This is the underside of a 120 g flying toy's body, and everything in the body mounts on it; measure from the body's centre at floor level, x across, nose toward -y, z up. Four hollow arms, 14.4 mm wide with undersides at z = 11, leave at 45 degrees, each with a 4.1 mm socket at (±23.3, ±23.3), z 17 to 18.5, screwed from above (1.7 x 6 mm), and a 4.75 mm hole at (±22.2, ±37.2), z 15 to 18; a knock puts up to 40 N along x on the socket and 42 N on the hole. It also takes a circuit board (underside z = 22.5, holes at (±17.4, ±5.5)), a 25 x 38 x 7.5 mm cell changed from below, the cell's door (27.9 x 56.65 x 1 mm, with an M2 screw through a tab at (0, 38.6)), an 8.6 x 4.4 mm tail switch, a nose piece with a flange 33 mm wide and 1.3 mm thick whose front lies at y = -54.5, and an upper shell 60.6 mm wide at z = 15 with screws from below at (±14, -35) and (±10, 49.5); 100,000 a year.

One ABS injection moulding can carry all these mounts, so nothing needs a bracket. It parts at z = 15, where the upper shell meets it, and the walls are 1.0 mm.

Each arm gets a post, 4.2 mm at its foot, and a 4.8 mm peg. At 40 N and a lever of 7.75 mm a bare post would reach 43 MPa, more than ABS bears, so both have gussets 7.2 x 1.3 mm along x, which bring the post to 23 MPa.

The cell's bay is a box 26.2 mm wide at its ceiling and open below. Windows in the ceiling let air and the battery's socket through. Bosses carry the board above it. The wells for the upper shell's screws are cored from below, so they need no slides. Ribs form the switch's pocket, and a plate closes the tail around its lever. Four hollow feet reach the floor and keep the belly 9 mm up.

CAD program (FreeCAD, mm):

```python
"""Lower shell."""

import math
import FreeCAD as App
import Part
from FreeCAD import Vector

ROTOR_R = 125  # from the centre to each rotor shaft
ARMS = {"front left": -45, "front right": -135, "rear right": 135, "rear left": 45}  # left and right as it flies
CLOCKWISE = ["front left", "rear right"]  # the way the rotors turn, seen from above; it sets the flank on which each arm's peg stands
ANTICLOCKWISE = ["front right", "rear left"]
DRIVES = CLOCKWISE + ANTICLOCKWISE
HANDS = {name: 1 if name in CLOCKWISE else -1 for name in DRIVES}
SEAM = 15  # height of the seam of body and arms
DRAFT, RIB_DRAFT = 2, 0.7
SHUT_DRAFT = 3  # of the edges of notches and windows, where the mould's halves shut on each other
INSIDE_R, ROOT_R, LENS_ROOT_R = 0.5, 0.4, 0.3  # in the shells' corners, at the roots of their ribs and bosses, and round the lens
GAP = 0.1  # between mouldings that nest
SMALL = dict(d=1.4, pilot=1.1, boss=3.2)
LARGE = dict(d=1.7, pilot=1.35, clear=1.9, well=3.7, boss=3.8)
WALL = 1.0
NOSE_Y, TAIL_Y = -63.8, 56.3
CHEEK = (27.5, -54.5)
FRONT_SHOULDER, WAIST, HIP = (30.3, -19.5), (24.2, -14), (23.1, 11.2)
REAR_SHOULDER = [(29.6, 16.3), (29.6, 40), (21.2, 42.7)]
TAIL = (21.2, 54.7)
CHIN_Y = -59.6
JAW = (23.5, -57.6)
ROOF_Z = 35.3
ROOF_PEAK_Y = 20
ROOF_R = 385
CORNER_R = 1.8
BELLY_Z, CHIN_ANGLE, CHIN_R = 9, 33, 4.5
LENS_Y, LENS_R = -48.9, 10.5
FOOT_D, FOOT_DRAFT, FOOT_EDGE = 4.4, 3, 1.1
FEET = [(17.5, -47), (16.5, 45)]
SHELL_SCREWS = [(14, -35), (10, 49.5)]
SHELL_SEAT_DEPTH = 8.8
TAB_YS = (-8, 6)  # locating tabs at the waist
ROOT_RIB_Y = 20.5
FLANGE_W = 33
FLANGE_T = 1.3
CELL_L = 38
CELL_Y = -1
BAY_W, BAY_FRONT, BAY_REAR, BAY_TOP = 26.2, -21, 35, 19.5  # the cell can swell by 0.9 before it meets anything hard
BAY_WINDOWS, BAY_WINDOW_YS = (19, 11), (-8.5, 7.5)
REBATE, DOOR_TAB_W, DOOR_TAB_L, DOOR_CORNER_R = 1, 8, 6, 0.8
NAIL_GAP = 0.8  # behind the door's tab, for a fingernail and the vestige of the door's gate
DOOR_SCREW_Y, TONGUE_X, TONGUE_W = 38.6, 7, 5
DOOR_BOSS_D = 4.4
INSERT_D, INSERT_L, INSERT_Z = 3, 3, 12.6
POWER_LEAD_D = 1.3
POWER_WINDOW, CLEAT_Y = (-12.1, -2.1, 27, 34), 31.5  # the socket passes the bay's ceiling here; a cleat grips its leads
BOARD_T = 1.0
BOARD_Z = 22.5
BOARD_SCREW = (17.4, 5.5)
BOARD_RESTS = [(9, -17), (9, 17)]
POWER_HOLES = [(1.6, 25.5), (5.4, 25.5)]
SWITCH_L, SWITCH_W, SWITCH_H, SWITCH_TRAVEL = 8.6, 4.4, 4.5, 2
LEVER_W = 2
LEVER_T = 1.5
SWITCH_FACE_Y, SWITCH_Z, TAIL_PLATE_W = 54.8, 24, 8.6
ARM_WALL = 1.0
ARM_W, ARM_TOP, ARM_BOTTOM, ARM_EDGE = 14.4, 19.5, 11, 1.2
ROOT_X = -92
ROOT_POST_D = 4.2
PEG_X, PEG_Y, PEG_D = -83, 10.6, 4.8  # a peg of the lower shell, 14 from that post, keys the arm by an eye on its flank
EYE_H = 3
GUSSET_L, GUSSET_T = 7.2, 1.3  # they brace post and peg against a knock on the arm
PRESS = 0.05  # interference of the door screw's insert in its hole


def tan(degrees):
    return math.tan(math.radians(degrees))


def polar(r, degrees):
    return r * math.cos(math.radians(degrees)), r * math.sin(math.radians(degrees))


def both_sides(points):
    return [(side * x, y) for x, y in points for side in (1, -1)]


def edges_at(shape, z):
    """The level edges at height z."""
    return [edge for edge in shape.Edges if abs(edge.CenterOfMass.z - z) < 0.01]


def pin(d, z0, z1, at, draft=RIB_DRAFT):
    """A round post or core of diameter d at z0 that narrows toward z1."""
    high = abs(z1 - z0)
    base = Vector(at[0], at[1], min(z0, z1))
    if not draft:
        return Part.makeCylinder(d / 2, high, base)
    wide, narrow = d / 2, d / 2 - high * tan(draft)
    if z1 > z0:
        return Part.makeCone(wide, narrow, high, base)
    return Part.makeCone(narrow, wide, high, base)


def rib(x0, x1, y0, y1, z0, z1, draft=RIB_DRAFT):
    """A block over this rectangle at z0 that narrows toward z1."""
    return wedge(x0, x1, y0, y1, z0, z1, draft, draft)


def wedge(x0, x1, y0, y1, z0, z1, x_draft, y_draft):
    """A block over this rectangle at z0 that narrows toward z1, by one angle in x and another in y."""
    high = abs(z1 - z0)
    x, y = abs(x1 - x0) / 2, abs(y1 - y0) / 2
    end_x, end_y = x - high * tan(x_draft), y - high * tan(y_draft)
    block = Part.makeWedge(-x, 0, -y, -end_y, -end_x, x, high, y, end_y, end_x)
    turn = App.Rotation(Vector(1, 0, 0), 90 if z1 > z0 else -90)
    block.Placement = App.Placement(Vector((x0 + x1) / 2, (y0 + y1) / 2, z0), turn)
    return block


def pilot(screw, z0, z1, at):
    """The cored hole of a thread-forming screw, with its lead-in at z0."""
    lead = 0.3 if z1 > z0 else -0.3
    return pin(screw["pilot"] + 0.05, z0, z1, at).fuse(pin(screw["d"] + 0.1, z0, z0 + lead, at, 40)).removeSplitter()


def inside_corners(part, where=lambda middle: True):
    """The edges at which two faces of the part meet in a sharp inside corner, chosen by where their middles lie."""
    found = {}
    for face in part.Faces:
        for edge in face.Edges:
            if edge.Degenerated:
                continue
            middle = edge.valueAt((edge.FirstParameter + edge.LastParameter) / 2)
            if where(middle):
                u, v = face.Surface.parameter(middle)
                found.setdefault(edge.hashCode(), (edge, middle, []))[2].append(face.normalAt(u, v).normalize())
    corners = []
    for edge, middle, normals in found.values():
        if len(normals) == 2 and normals[0].getAngle(normals[1]) > math.radians(30):
            if part.isInside(middle + (normals[0] - normals[1]) * 0.02, 1e-6, False):
                corners.append(edge)
    return corners


def plan(points, nose_y, tail_y, inset, shrink, z, corner=CORNER_R):
    """A symmetric outline through the half's corners, bowed at nose and tail, and shrunk by the draft at height z."""
    points = [Vector(x, y, z) for x, y in points]
    normals = [Vector(b.y - a.y, a.x - b.x, 0).normalize() for a, b in zip(points, points[1:])]
    r = corner - inset / 2

    def bow_corner(at, normal, middle):
        """The centre of the fillet between a bow and the side next to it, and the bow's normal there."""
        sag = at.y - middle
        bow_r = (at.x**2 + sag**2) / (2 * abs(sag))
        centre = Vector(0, middle + math.copysign(bow_r, sag), z)
        along = Vector(-normal.y, normal.x, 0)
        across = (at - centre).dot(normal) - inset - r
        reach = math.sqrt((bow_r - inset - r) ** 2 - across**2)
        spot = centre + normal * across + along * math.copysign(reach, (at - centre).dot(along))
        return spot, (spot - centre).normalize()

    # each fillet's centre, its radius (negative in a hollow) and the normals of the sides that it joins
    spot, bow = bow_corner(points[0], normals[0], nose_y)
    corners = [(spot, r, bow, normals[0])]
    for at, before, after in zip(points[1:], normals, normals[1:]):
        bend = math.copysign(r, before.cross(after).z)
        spot = at - (before + after) * ((inset + bend) / (1 + before.dot(after)))
        corners.append((spot, bend, before, after))
    spot, bow = bow_corner(points[-1], normals[-1], tail_y)
    corners.append((spot, r, normals[-1], bow))

    arcs = []
    for spot, bend, before, after in corners:
        between = (before + after).normalize()
        arcs.append([spot + normal * (bend - shrink) for normal in (before, between, after)])
    arcs += [[Vector(-p.x, p.y, z) for p in reversed(arc)] for arc in reversed(arcs)]

    edges = []
    for here, there in zip(arcs, arcs[1:] + arcs[:1]):
        edges.append(Part.Arc(*here).toShape())
        if here[2].x * there[0].x < 0:
            y = tail_y - inset - shrink if here[2].y > 0 else nose_y + inset + shrink
            edges.append(Part.Arc(here[2], Vector(0, y, z), there[0]).toShape())
        else:
            edges.append(Part.makeLine(here[2], there[0]))
    return Part.Wire(edges)


def roof_z(y):
    return ROOF_Z - ROOF_R + math.sqrt(ROOF_R**2 - (y - ROOF_PEAK_Y) ** 2)


def arm_place(name):
    turn = App.Placement(Vector(0, 0, 0), App.Rotation(Vector(0, 0, 1), ARMS[name]))
    return turn * App.Placement(Vector(ROTOR_R, 0, 0), App.Rotation())


def root_points():
    return [polar(ROTOR_R + ROOT_X, angle) for angle in ARMS.values()]


def peg_points():
    pegs = [arm_place(name).multVec(Vector(PEG_X, -HANDS[name] * PEG_Y, 0)) for name in ARMS]
    return [(peg.x, peg.y) for peg in pegs]


def post_d(d, z):
    """The diameter at height z of a post that is d across at the lower shell's floor."""
    return d - 2 * (z - BELLY_Z) * tan(RIB_DRAFT)


def beam(inset, width=ARM_W, draft=DRAFT):
    """The arm's plain bar below the seam."""
    top, face_z = SEAM + bool(inset), ARM_BOTTOM + inset
    outlines = []
    for z in (top, face_z):
        r = width / 2 - inset - (top - z) * tan(draft)
        outlines.append(Part.Wire([
            Part.makeLine(Vector(0, r, z), Vector(ROOT_X, r, z)),
            Part.Arc(Vector(ROOT_X, r, z), Vector(ROOT_X - r, 0, z), Vector(ROOT_X, -r, z)).toShape(),
            Part.makeLine(Vector(ROOT_X, -r, z), Vector(0, -r, z)),
            Part.Arc(Vector(0, -r, z), Vector(r, 0, z), Vector(0, r, z)).toShape(),
        ]))
    bar = Part.makeLoft(outlines, True, True)
    return bar.makeFillet(ARM_EDGE - inset, edges_at(bar, face_z))


def arm_openings():
    """The front arms lie flush with the shoulders, whose walls stop short of them."""
    face_z = ARM_BOTTOM - GAP
    flush = {"front left": 1, "front right": -1}
    openings = []
    for name in ARMS:
        opening = beam(-GAP, ARM_W + 2 * GAP, SHUT_DRAFT)
        if name in flush:
            way = flush[name]
            relief = rib(ROOT_X - 4, ROOT_X + 6, way * 4, way * (ARM_W / 2 + 2.1), SEAM + 1, face_z, SHUT_DRAFT)
            opening = opening.fuse(relief).removeSplitter()
        openings.append(opening.transformed(arm_place(name).toMatrix()))
    return openings


def root_ribs(x0, x1, thick, z0, z1):
    """The ribs across the four arms' roots, from x0 out to x1."""
    return [rib(side * x0, side * x1, y - thick / 2, y + thick / 2, z0, z1) for y in (-ROOT_RIB_Y, ROOT_RIB_Y) for side in (1, -1)]


def shell_seats():
    """Where each shell screw stands, and the height at which its head bears."""
    return [(at, round(roof_z(at[1]) - SHELL_SEAT_DEPTH, 1)) for at in both_sides(SHELL_SCREWS)]


def bay(grow=0.0):
    """The battery bay with the door's rebate, or grown by a wall the box round it."""
    half, low = BAY_W / 2 + grow, BELLY_Z - 1
    sill = BELLY_Z + WALL + grow
    room = rib(-half - 0.2, half + 0.2, BAY_FRONT - grow, BAY_REAR + grow, low, BAY_TOP + grow, 1)
    room = room.makeFillet(INSIDE_R + grow, [edge for edge in room.Edges if edge.CenterOfMass.z > sill])
    if not grow:  # stops for the cell
        y = CELL_Y + CELL_L / 2 + 0.4
        room = room.cut([rib(side * (half - 2), side * (half + 1), y, y + 1.2, BAY_TOP + 0.5, sill + 2) for side in (1, -1)])

    front, rear = BAY_FRONT - 1.5 * grow, BAY_REAR + REBATE + grow
    x, tab_x, tab_y = half + REBATE, DOOR_TAB_W / 2 + grow, rear + DOOR_TAB_L + NAIL_GAP
    r = DOOR_CORNER_R
    near = r - r * math.sqrt(0.5)
    rebate = Part.Wire([
        Part.makePolygon([
            Vector(-tab_x - r, rear, low),
            Vector(-x, rear, low),
            Vector(-x, front, low),
            Vector(x, front, low),
            Vector(x, rear, low),
            Vector(tab_x + r, rear, low),
        ]),
        Part.Arc(Vector(tab_x + r, rear, low), Vector(tab_x + near, rear + near, low), Vector(tab_x, rear + r, low)).toShape(),
        Part.makePolygon([
            Vector(tab_x, rear + r, low),
            Vector(tab_x, tab_y, low),
            Vector(-tab_x, tab_y, low),
            Vector(-tab_x, rear + r, low),
        ]),
        Part.Arc(Vector(-tab_x, rear + r, low), Vector(-tab_x - near, rear + near, low), Vector(-tab_x - r, rear, low)).toShape(),
    ])
    room = room.fuse(Part.Face(rebate).extrude(Vector(0, 0, sill - low))).removeSplitter()
    if grow:
        room = room.makeFillet(ROOT_R, inside_corners(room, lambda at: abs(at.z - sill) < 0.01))
    return room


def lower_skin(inset=0.0):
    """The lower shell's outer body, or with an inset the room inside it."""
    points = [JAW, CHEEK, FRONT_SHOULDER, WAIST, HIP, *REAR_SHOULDER, TAIL]
    top, bottom = SEAM + bool(inset), BELLY_Z + inset
    outlines = [plan(points, CHIN_Y, TAIL_Y, inset, (top - z) * tan(DRAFT), z) for z in (top, bottom)]
    skin = Part.makeLoft(outlines, True, True)
    skin = skin.makeFillet(1.5 - inset, edges_at(skin, bottom))

    half, high, r = CHEEK[0] - 0.5 - 0.8 * inset, 90, CHIN_R - inset
    reach = TAIL_Y - NOSE_Y
    top_x = half + high * tan(15)
    lean = math.degrees(math.atan2(top_x - half, high - inset))
    x, y = half - r / tan((90 + lean) / 2), inset + r
    right = [Vector(x + dx, y + dy, -reach) for dx, dy in (polar(r, angle) for angle in (-90, -(90 + lean) / 2, -lean))]
    left = [Vector(-p.x, p.y, p.z) for p in reversed(right)]
    chin = Part.Wire([
        Part.Arc(*left).toShape(),
        Part.makeLine(left[2], right[0]),
        Part.Arc(*right).toShape(),
        Part.makePolygon([right[2], Vector(top_x, high, -reach), Vector(-top_x, high, -reach), left[0]]),
    ])
    chin = Part.Face(chin).extrude(Vector(0, 0, 2 * reach))
    chin.Placement = App.Placement(Vector(0, CHIN_Y, SEAM - 0.9), App.Rotation(Vector(1, 0, 0), 90 - CHIN_ANGLE))
    skin = skin.common(chin)

    at, up = Vector(0, LENS_Y, SEAM - 1), Vector(0, 0, 1)
    lens = Part.makeSphere(LENS_R - inset, at, up, -90, 0, 360)
    lens = lens.fuse(Part.makeCylinder(LENS_R - inset, 1 + bool(inset), at, up))
    return skin.fuse(lens.rotated(at, up, 90)).removeSplitter()


def tongue_slits():
    half = TONGUE_W / 2 + 2 * GAP
    return [rib(x - half, x + half, BAY_FRONT - 2 * WALL, BAY_FRONT + 0.4, BELLY_Z + WALL, BAY_TOP + 2, -SHUT_DRAFT) for x in (TONGUE_X, -TONGUE_X)]


def bay_openings():
    """The windows in the bay's ceiling: two for cooling, one for the battery socket and its leads."""
    w, l = BAY_WINDOWS
    windows = [(-w / 2, w / 2, y - l / 2, y + l / 2) for y in BAY_WINDOW_YS] + [POWER_WINDOW]
    return [rib(*window, BAY_TOP + 2, BAY_TOP - 0.5, DRAFT) for window in windows]


def power_loop_z():
    return BOARD_Z + BOARD_T + 3.3 * POWER_LEAD_D


def lead_cleat():
    """Its two slits pinch the battery socket's leads, so that no pull reaches their solder."""
    (x0, _), (x1, _), foot, z = *POWER_HOLES, BAY_TOP + WALL / 2, power_loop_z()
    cleat = rib(x0 - 1.9, x1 + 1.9, CLEAT_Y - 0.7, CLEAT_Y + 0.7, foot, z + 1.5)
    cleat = cleat.fuse(rib((x0 + x1) / 2 - 0.6, (x0 + x1) / 2 + 0.6, CLEAT_Y - 2.5, CLEAT_Y + 2.5, foot, z - 2)).removeSplitter()
    return cleat.cut([rib(x - POWER_LEAD_D / 2, x + POWER_LEAD_D / 2, CLEAT_Y - 1, CLEAT_Y + 1, z + 2, z - POWER_LEAD_D / 2, 1) for x in (x0, x1)])


def insert_seat():
    """The room for the door's boss, and above it the insert's hole."""
    at = (0, DOOR_SCREW_Y)
    return [pin(DOOR_BOSS_D + 0.5, BELLY_Z + WALL, INSERT_Z, at, 3), pin(INSERT_D - PRESS, INSERT_Z, INSERT_Z + INSERT_L + 1, at)]


def post(d, top, at):
    """A post that keys an arm's root, with its lead-in."""
    return pin(post_d(d, BELLY_Z + 0.3), BELLY_Z + 0.3, top - 0.3, at).fuse(pin(post_d(d, top - 0.3), top - 0.3, top, at, 35))


def board_screws():
    return both_sides([BOARD_SCREW, (BOARD_SCREW[0], -BOARD_SCREW[1])])


def shell_wells():
    return [pin(LARGE["well"] + 0.3, BELLY_Z - 1, z, at) for at, z in shell_seats()]


floor, root_z, feet = BELLY_Z + 0.3, ARM_TOP - ARM_WALL, both_sides(FEET)
peg_z = SEAM + EYE_H + 0.3

bosses = [post(ROOT_POST_D, root_z, at) for at in root_points()] + [post(PEG_D, peg_z, at) for at in peg_points()]
bosses += [pin(SMALL["boss"] + 0.25, floor, BOARD_Z, at) for at in board_screws()]
bosses += [pin(LARGE["well"] + 2.5, floor, z + WALL + 1, at) for at, z in shell_seats()]
door_bosses = [pin(DOOR_BOSS_D + 2.6, floor, INSERT_Z + WALL, (0, DOOR_SCREW_Y)), pin(2 * INSERT_D, floor, INSERT_Z + INSERT_L + 2, (0, DOOR_SCREW_Y))]
bosses += [boss.rotated(Vector(0, DOOR_SCREW_Y, 0), Vector(0, 0, 1), -90) for boss in door_bosses]  # their seam edges lie within the bay's wall
ribs = [rib(x, math.copysign(BAY_W / 2 + 0.5, x), y - 0.6, y + 0.6, floor, BAY_TOP) for x, y in board_screws()]
ribs += [rib(x - 0.55, x + 0.55, y - 2, y + 2, BAY_TOP + WALL / 2, BOARD_Z) for x, y in both_sides(BOARD_RESTS)]
ribs += root_ribs(BAY_W / 2 + 0.5, FRONT_SHOULDER[0], 2.6, floor, ARM_BOTTOM - GAP)
ribs += [rib(x - GUSSET_L / 2, x + GUSSET_L / 2, y - GUSSET_T / 2, y + GUSSET_T / 2, floor, SEAM - GAP) for x, y in root_points() + peg_points()]
ribs += [lead_cleat()]
back, flank, sill = SWITCH_FACE_Y - SWITCH_H, SWITCH_L / 2, SWITCH_Z - SWITCH_W / 2
plate_top = SWITCH_Z + (LEVER_T + 1) / 2 - GAP
plate = TAIL_PLATE_W / 2 + (plate_top - floor) * tan(SHUT_DRAFT)
ribs += [wedge(-plate, plate, SWITCH_FACE_Y - 0.1, TAIL_Y - 0.25, floor, plate_top, SHUT_DRAFT, RIB_DRAFT)]
ribs += [rib(-0.65, 0.65, back + 0.5, SWITCH_FACE_Y + 0.3, floor, sill)]
for side in (1, -1):
    for y in TAB_YS:  # tabs that locate the top shell
        x = WAIST[0] + (HIP[0] - WAIST[0]) * (y - WAIST[1]) / (HIP[1] - WAIST[1]) - WALL
        ribs += [rib(side * (x - 1.8), side * (x - GAP), y - 0.6, y + 0.6, floor, SEAM + 1.6), rib(side * (x - 1), side * (x + 0.3), y - 0.55, y + 0.55, floor, SEAM - 0.2)]
    ribs += [
        rib(side * flank, side * (flank + 1.35), back - 1.3, SWITCH_FACE_Y + 0.1, floor, SWITCH_Z + 1.5),  # the switch's pocket
        rib(side * 2.8, side * (flank + 0.5), back - 1.25, back + 0.05, floor, SWITCH_Z + 1.4),
        rib(side * (flank + 0.6), side * SHELL_SCREWS[1][0], back - 1.2, back + 0.6, floor, SWITCH_Z),  # ties it to the screw's well
        rib(side * (LENS_R + 0.5), side * FLANGE_W / 2, CHEEK[1] - GAP - FLANGE_T, CHEEK[1] - GAP, floor, SEAM - GAP),  # in front of the nose's flange
    ]
half = (LEVER_W + SWITCH_TRAVEL + 1) / 2
lever_slot = rib(-half, half, SWITCH_FACE_Y - 0.5, TAIL_Y + 1, SWITCH_Z + 2, SWITCH_Z - (LEVER_T + 1) / 2, DRAFT)

holes = [pilot(LARGE, root_z, root_z - 6, at) for at in root_points()]
holes += [pilot(SMALL, BOARD_Z, BOARD_Z - 5, at) for at in board_screws()]
holes += [pin(PEG_D - 2.1, peg_z, SEAM - 3, at) for at in peg_points()] + insert_seat()
holes += [pin(LARGE["clear"], z, z + WALL, at, 0).fuse(pin(LARGE["boss"] + 0.2, z + WALL + 1, z + WALL, at, 6)) for at, z in shell_seats()]
holes += [pin(FOOT_D - 2.4, SEAM - 2, 1.2, at, 1.5) for at in feet]

inside = Part.makeBox(80, TAIL_Y + 1 - NOSE_Y, WALL + 1, Vector(-40, NOSE_Y, BELLY_Z - 1))
inside = inside.fuse([bay(WALL), *bosses, *ribs]).removeSplitter()
inside = inside.makeFillet(ROOT_R, inside_corners(inside, lambda at: abs(at.z - BELLY_Z - WALL) < 0.01))
inside = inside.cut(pin(2 * LENS_R - WALL, 0, SEAM, (0, LENS_Y), 0))
above = Part.makeBox(80, TAIL_Y - NOSE_Y, ROOF_Z - SEAM + 1, Vector(-40, NOSE_Y, SEAM - 1))
inside = inside.common(lower_skin(WALL / 2).fuse(above).removeSplitter())

legs = []
for at in feet:
    leg = pin(FOOT_D, floor + 1, 0, at, FOOT_DRAFT)
    legs.append(leg.makeFillet(FOOT_EDGE, edges_at(leg, 0)))

shell = lower_skin()
shell = shell.makeFillet(LENS_ROOT_R, inside_corners(shell))
shell = shell.fuse(legs).removeSplitter()
shell = shell.makeFillet(INSIDE_R, inside_corners(shell))
shell = shell.cut([lower_skin(WALL), *arm_openings()]).removeSplitter()
shell = shell.fuse(inside).removeSplitter()
shell = shell.cut([bay(), *shell_wells(), *tongue_slits(), *bay_openings(), lever_slot, *holes]).removeSplitter()

result = shell
Part.show(result)
```
